- This part holds a brake caliper on the rotating head of a manipulator, so that it grips a fixed disc.
- Datum: the slewing axis, and the disc's mid-plane as height zero.
- Disc: 370 diameter, 5 thick, lifts by 0.5 when braked.
- Head: a steel foot plate whose straight rear edge stands 102 from the axis, between heights 9.5 and 34.5.
- Caliper: spans radius 134 to 228 and height ±18. Its flat side face lies 39 beside the radial centre line, with two M8 threads, 17 deep, at radius 216 and heights ±9.
- The caliper must be adjustable by 1 mm each way to centre it on the disc.
- Load: 2.8 kN along the disc's tangent at radius 170, either way.
- Quantity: 60 a year.

The arm has to pass over the disc and come down outside its rim to reach the caliper's threads. An L-shaped plate standing on edge does both. It runs level with the foot plate, 7 mm above the disc, and drops 22 mm outside the rim to height -20.

Braking pushes it sideways. At the foot's edge the moment is 2,800 N x (170 - 102) mm = 190 N m on a section 25 high and 20 thick, so 190,000 / 1,667 = 114 MPa in bending. S355 plate carries that with room for the twist that comes with it.

The two holes are 10 mm for M8 screws, which gives the 1 mm of setting each way. The outline is laser cut, the holes are drilled in a jig, and the square end is welded to the foot's edge.

The part in CadQuery (millimetres):

```python
"""Slew brake lug. Stands on the foot's rear edge and reaches over the disc; y = 0 is the middle of the disc.
x runs out from the slewing axis, y is up, and z = 0 is the face away from the caliper, 59 beside the radial centre line."""

import cadquery as cq

SLEW_TOP = 2278
DISC_T = 5
ARM_BRAKE = dict(throat=38, back=58, fix=46, screw=8)
CALIPER_H, CALIPER_FIX_PITCH, BRAKE_LUG_T = 36, 18, 20
CALIPER_SET = 2  # the fixing holes are so much wider than their screws, so that a caliper can be centred on its disc
SLEW_PAD_R = 170
FOOT_Z = 2290
FOOT_T = 25
FOOT_L = 204

low = FOOT_Z - SLEW_TOP - DISC_T / 2
throat, back = SLEW_PAD_R + ARM_BRAKE["throat"] - 5, SLEW_PAD_R + ARM_BRAKE["back"]
lug = (
    cq.Workplane("XY")
    .polyline([(FOOT_L / 2, low), (throat, low), (throat, -CALIPER_H / 2 - 2), (back, -CALIPER_H / 2 - 2), (back, low + FOOT_T),
               (FOOT_L / 2, low + FOOT_T)])
    .close()
    .pushPoints([(SLEW_PAD_R + ARM_BRAKE["fix"], k * CALIPER_FIX_PITCH / 2) for k in (-1, 1)])
    .circle((ARM_BRAKE["screw"] + CALIPER_SET) / 2)
    .extrude(BRAKE_LUG_T)
)
lug = lug.edges(cq.selectors.NearestToPointSelector((throat, low, BRAKE_LUG_T / 2))).fillet(4)
lug = lug.edges("|Z and <Y").fillet(3)
lug = lug.edges("|Z and >X and >Y").fillet(10)

result = lug
```
